- Holds a flexible side bumper out from a tractor's frame, together with the photocell that watches it bend.
- Datum: the frame's upright side face, where the photocell's lead enters through a 16 mm hole.
- The frame has M8 threads 44 mm ahead of the datum, 77 above and below.
- The bumper is a 3 mm polycarbonate pane, 305 mm high, square to the frame. Its rear face lies 46 mm behind the datum, and it reaches from 30.5 to 358.5 mm outward. Its 8 mm holes, for M6 screws, are 51 mm out, 113 above and below.
- The photocell is 190 mm high, 30 wide and 26 deep. It looks outward from the datum and has M4 screws 82 above and below.
- Worst load: 95 N at the pane's tip, forward or back, where the pane itself gives way.
- The photocell must keep its aim and be sheltered from knocks. 80 a year, both sides.

Photocell and pane have to keep their places to each other, so one piece holds both. I bend it three times from 4.76 mm S235. The web lies on the frame, a rear flange carries the pane, and two short flanges stand out above and below the photocell.

The rear flange is the stressed part. At its root, 95 N x 354 mm acts on a section 248 mm high: 33,600 / 938 = 36 MPa. It stays well within its elastic range, and the photocell's aim survives a hit that ruins the pane.

The upper and lower flanges reach 38.5 mm from the frame. The photocell's front lies at 31, so they stand 8 mm proud of it and take a knock first. The web also holds its M4 threads and passes its lead.

The bracket is symmetrical about its middle height, so it turns over for the other side. It is small enough to tumble before powder coating.

The part in OpenSCAD (millimetres):

```openscad
/*
Wing bracket.

x runs outward from the tractor's middle, y rearward from the frame's front face, z up from the bracket's middle height.
The brief's datum, the lead's hole in the frame's side face, lies at (406.5, 82, 0).
*/

$fn = 96;
eps = 0.01;

SIDES = [1, -1];
STRIP = 4.76;
BEND = 6;  // inside radius
CLEAR_6 = 6.6;  // ISO 273 clearance holes
CLEAR_8 = 9;
WIDTH = 813;
HALF = WIDTH / 2;
PANE = 3;
WING_Y = 125;
WING_X = 437;
WING_CLAMP = 41;
WING_BOLT_V = 113;
WING_FOOT = 15;
WING_BOLT_Y = 38;
WING_FOOT_V = 77;
WING_BRACKET_HIGH = 270;
WING_FLANGE_X = 445;
WING_FLANGE_Y = 116;
EYE_Y = 82;
EYE_V = 82;

// Holes along z, from start to end.
module drill(d, points, start, end) {
    for (p = points)
        translate([p.x, p.y, start - eps])
            cylinder(d = d, h = end - start + 2 * eps);
}

function left(a, b) = [a.y - b.y, b.x - a.x] / norm(b - a);

// Outline of a bent sheet at a depth below the face that the points follow.
function layer(points, thick, r, depth) =
    let (
        last = len(points) - 1,
        steps = $fn / 4,
        inward = [for (i = [0 : last - 1]) sign(thick) * left(points[i], points[i + 1])]
    )
    [
        points[0] + depth * inward[0],
        for (k = [1 : last - 1])
            let (
                m = inward[k - 1],
                n = inward[k],
                centre = points[k] + (m + n) * (r + abs(thick)) / (1 + m * n),
                from = atan2(m.y, m.x),
                turn = atan2(cross(m, n), m * n)
            )
            for (j = [0 : steps])
                let (a = from + turn * j / steps)
                centre - (r + abs(thick) - depth) * [cos(a), sin(a)],
        points[last] + depth * inward[last - 1]
    ];

// Section of a bent sheet. The points follow its outer face; the sheet lies to their left, or right if thick is negative.
module bent(points, thick, r) {
    face = layer(points, thick, r, 0);
    back = layer(points, thick, r, abs(thick));
    polygon(concat(face, [for (i = [len(back) - 1 : -1 : 0]) back[i]]));
}

WING_CLAMP_HOLES = [for (s = SIDES) [WING_X + WING_CLAMP / 2, s * WING_BOLT_V]];

back = WING_Y + PANE + STRIP;
top = WING_BRACKET_HIGH / 2;

difference() {
    union() {
        translate([0, WING_FLANGE_Y, 0])
            rotate([90, 0, 0])
                linear_extrude(height = WING_FLANGE_Y - WING_FOOT)
                    bent([[WING_FLANGE_X, top], [HALF, top], [HALF, -top], [WING_FLANGE_X, -top]], STRIP, BEND);
        linear_extrude(height = 2 * (top - STRIP - BEND), center = true)
            bent([[HALF, WING_FLANGE_Y - eps], [HALF, back], [WING_X + WING_CLAMP, back]], -STRIP, BEND);
    }
    rotate([90, 0, 90]) {
        drill(CLEAR_8, [for (s = SIDES) [WING_BOLT_Y, s * WING_FOOT_V]], HALF, HALF + STRIP);
        drill(16, [[EYE_Y, 0]], HALF, HALF + STRIP);
        drill(4, [for (s = SIDES) [EYE_Y, s * EYE_V]], HALF, HALF + STRIP);
    }
    rotate([90, 0, 0])
        drill(CLEAR_6, WING_CLAMP_HOLES, -back, STRIP - back);
}
```
